The gripper of a palletizer hangs from a turning bearing on a fast carriage. This part joins the two and turns with them.

Heights are from the top of the gripper's plate.

- Gripper plate: 15 mm thick with an 80 mm bore, six M10 screws from below on a 125 mm circle, and an 8 mm dowel on that circle, 30° from a screw.
- Above: a gear, 25 mm thick, whose underside is at 171.5 mm, and on it the bearing's inner ring, 22 mm high. Both have 80 mm bores and must run true to the gripper.
- Ten M5 screws come down through ring and gear on a 97 mm circle and reach 8.4 mm below the gear.
- Four 6 mm hoses and four 4 mm leads pass down the middle and twist through 270°.
- Gripper and bag weigh 95 kg; a hard stop adds 400 N m of tilt.
- Mass at most 4.5 kg. 40 a year.

Every kilogram here is accelerated with the carriage. In steel this shape would weigh 11 kg; in 6061-T6 it is 3.8. I turn it from hollow bar, which brings most of the 60 mm bore for the hoses.

Three bores must share one axis, so the hub has a spigot at each end, 79.96 mm for the 80 mm bores. The lower one enters the gripper plate by 6 mm. The upper one is 36 mm long: it passes the gear and goes 11 mm into the bearing ring.

A 150 x 20 mm flange takes the six M10 threads and the pressed dowel. The body above it is 110 mm, so the M10 holes just clear it. Ten M5 threads, 14 mm deep, lie in its upper shoulder. In a hard stop the worst screw carries 4 x 400 N m / (10 x 97 mm) = 1.65 kN plus its share of the weight, about 120 MPa.

The part in CadQuery (millimetres):

```python
"""Swivel hub. Hollow for the gripper's hoses. Its spigots centre the bearing, the gear and the gripper."""

import cadquery as cq

BRIDGE_TUBE = (100, 60, 4)
PLATE = 12
HEIGHT = 2900
UCP205 = (25, 36.5, 140, 105, 38, 10, 15, 34, 34, 36, 6)
GUIDE_H = 40
PAD_T = 10
SADDLE_Z = HEIGHT + PAD_T + GUIDE_H
BRIDGE_Z = SADDLE_Z + PLATE
BRIDGE_TOP = BRIDGE_Z + BRIDGE_TUBE[1]
CAR_Z = BRIDGE_TOP + PAD_T + GUIDE_H
SEAT_PLAY = 0.04
GEAR_W = 20
GEAR_BOSS = 5
RING = (80, 165, 22)
RING_RECESS = 3
RING_CIRCLES = (97, 148)
RING_SCREWS = 10
RING_Z = CAR_Z + RING_RECESS - RING[2]
GEAR_Z = RING_Z - GEAR_BOSS - GEAR_W
HUB_D, HUB_BORE, FLANGE_D, FLANGE_T, FLANGE_CIRCLE, FLANGE_SCREWS, DOWEL = 115, 60, 150, 20, 125, 6, 8
DOWEL_HOLES = (DOWEL - 0.02, DOWEL + 0.02)
JAW_Z = 2750
GRIP_T = 15
GRIP_BEAM = 40
CROSS_Z = JAW_Z + UCP205[1]
MOUNT_Z = CROSS_Z + GRIP_T + GRIP_BEAM
HUB_H = GEAR_Z - MOUNT_Z - GRIP_T


def turned(*profile):
    """Revolves a profile of (diameter, z) about Z."""
    return cq.Workplane("XZ").polyline([(d / 2, z) for d, z in profile]).close().revolve(360, (0, 0), (0, 1))


def holes(d, a, b, circle, count, start=0):
    return cq.Workplane("XY", origin=(0, 0, a)).polarArray(circle / 2, start, 360, count).circle(d / 2).extrude(b - a)


pilot, top = RING[0] - SEAT_PLAY, HUB_H + 36
result = (
    turned((HUB_BORE, -6), (pilot - 1, -6), (pilot, -5.5), (pilot, 0), (FLANGE_D - 1, 0), (FLANGE_D, 0.5), (FLANGE_D, FLANGE_T - 0.5), (FLANGE_D - 1, FLANGE_T), (HUB_D - 5, FLANGE_T),
           (HUB_D - 5, HUB_H), (pilot, HUB_H), (pilot, top - 1), (pilot - 2, top), (HUB_BORE, top))
    .cut(holes(10, 0, FLANGE_T, FLANGE_CIRCLE, FLANGE_SCREWS))
    .cut(holes(DOWEL_HOLES[0], 0, FLANGE_T, FLANGE_CIRCLE, 1, 30))
    .cut(holes(5, HUB_H - 14, HUB_H, RING_CIRCLES[0], RING_SCREWS))
)
```
